- Under the steel cover of an oil-filled transformer, a porcelain ring is pulled up against the cover at each 400 V bushing. This part lies between the two and protects the porcelain from the steel.
- Datum: the bushing's axis and the cover's underside.
- The cover's hole is 70 mm across. The upper porcelain's spigot, 66 mm across, comes through it and ends 8 mm below the underside.
- The porcelain ring below is 104 mm across. Its flat face runs from 70 to 100 mm diameter and is as fired, so not quite true.
- Height available: up to 5 mm.
- The bushing's nut squeezes the stack with about 13 kN (estimate: 110 N m on an M42 thread).
- There is oil on both sides, at up to 105 °C, so nothing has to be sealed here.
- 1,200 a year.

Steel against fired porcelain would touch at a few high spots and could crack it under 13 kN. A flat ring of pressboard beds into both faces and spreads the force. Over the flat from 70 to 100 mm diameter, about 4,000 mm², the pressure is 13,000 / 4,000 = 3.25 MPa.

Nothing has to be sealed, so rubber isn't needed. Pressboard is firmer, and it can stay in hot oil.

The ring is die-cut from 3 mm sheet, within the 5 mm available. Its bore is 69 mm. The spigot is as fired too, and can come out up to 3% over size, at 68 mm: a 67 mm bore would then be 1 mm too small to go on, while 69 mm leaves 0.5 mm all round. That still centres the ring within 1.5 mm on a 66 mm spigot while the stack is put together from below. The outside is 104 mm, the same as the porcelain ring, so even 1.5 mm off centre it covers that ring's flat out to 100 mm. At the bore, up to 1 mm of the flat then stays bare on one side, under 2% of its area.

The model, in FreeCAD:

```python
"""LV cushion. z = 0 is its lower face; the upper one, at z = 3, lies against the cover's underside."""

import FreeCAD as App
import Part
from FreeCAD import Vector

PHASE_HOLE = 70
PHASE_FOOT = 104
LINER_T = 3
outside = PHASE_FOOT
bore = PHASE_HOLE - 1  # passes a 66 mm spigot fired 3% over size, at 68 mm
height = LINER_T

ring = Part.makeCylinder(outside / 2, height)
result = ring.cut(Part.makeCylinder(bore / 2, height))

Part.show(result)
```
